If every limit switch of a testing machine fails, the rising crosshead must land on two rubber buffers before the grips meet. This part holds one buffer under the column's head plate.

- From the head plate's underside to the buffer's seat: 242.5 mm.
- The buffer is 25 mm in diameter, on a steel plate with an M6 stud 18 mm long.
- An M10 screw comes down through the head plate and reaches 26 mm below it.
- The post's axis is 47 mm to the side of the ball screw. At assembly the screw's nut, with a flange of 62 mm diameter, is lowered past it. Guide blocks run 17 mm behind the post's axis.
- Load: the drive stalls at 9.6 kN, shared by two posts, so 4.8 kN along the axis.
- Closed column, dry, some dust.
- 400 a year, two in each machine.

A plain strut is all this needs. I saw it from 25 mm round bar in 6061-T6 and tap both ends, so nothing has to be turned.

The diameter is the buffer's own, which backs its plate fully. It also fits the room: 3.5 mm remain to the nut's flange when the screw is lowered, and 4.5 mm to the guide blocks behind.

Aluminium is strong enough. The weakest section is around the M10 thread, with 412 mm2: 4,800/412 = 12 N/mm2. With its lower end free the post would buckle at about 55 kN, more than ten times the load.

The length of 242.5 mm sets where the crosshead lands. The M10 thread is 28 mm deep for a screw that enters 26 mm, and the M6 thread 20 mm for an 18 mm stud. Both fasteners therefore pull tight before they reach the end of their threads.

The model, in FreeCAD:

```python
"""Upper stop post, drawn upside down: z = 0 lies against the head plate's underside, and z runs down to the buffer's seat."""

import math
import FreeCAD as App
import Part
from FreeCAD import Vector

UP = Vector(0, 0, 1)
DOWN = Vector(0, 0, -1)
ORIGIN = Vector(0, 0, 0)
PITCH = {3: 0.5, 4: 0.7, 5: 0.8, 6: 1, 8: 1.25, 10: 1.5, 12: 1.75}
DRILL_POINT = 140
BASE_Z = 55
BASE_H = 210
DECK_T = 10
UNDER_DECK = BASE_Z + BASE_H
DECK_Z = UNDER_DECK + DECK_T
COLUMN_H = 1435
TOP_Z = DECK_Z + COLUMN_H
COLUMN_FOOT_T = 25
HEAD_T = 20
SPINE_Z, HEAD_Z = DECK_Z + COLUMN_FOOT_T, TOP_Z - HEAD_T
STOP_POST_THREAD = 28
CROSS_Z = 1288
CROSS_T = 40
CROSS_TOP = CROSS_Z + CROSS_T
STROKE, STROKE_UP = 800, 10
HORN_L = 90
OVERRUN = (4, 2.5)
BUFFER_D = 25
BUFFER_H = 17
BUFFER_THREAD = 20
BUFFER_Z = (CROSS_Z - HORN_L + STROKE_UP - STROKE - OVERRUN[0] - BUFFER_H, CROSS_TOP + HORN_L + STROKE_UP + OVERRUN[1] + BUFFER_H)
STOP_POST_L = (BUFFER_Z[0] - SPINE_Z, HEAD_Z - BUFFER_Z[1])


def tapped(shape, point, way, d, depth):
    """Blind thread; the core hole runs on three pitches and ends in the drill's point."""
    core, drilled = d - PITCH[d], depth + 3 * PITCH[d]
    shape = shape.cut(Part.makeCylinder(d / 2, depth, point, way))
    shape = shape.cut(Part.makeCylinder(core / 2, drilled, point, way))
    tip_h = core / 2 / math.tan(math.radians(DRILL_POINT / 2))
    return shape.cut(Part.makeCone(core / 2, 0, tip_h, point + way * drilled, way))


length = STOP_POST_L[1]

part = Part.makeCylinder(BUFFER_D / 2, length)
part = tapped(part, ORIGIN, UP, 10, STOP_POST_THREAD)
part = tapped(part, Vector(0, 0, length), DOWN, 6, BUFFER_THREAD)

result = part
Part.show(result)
```
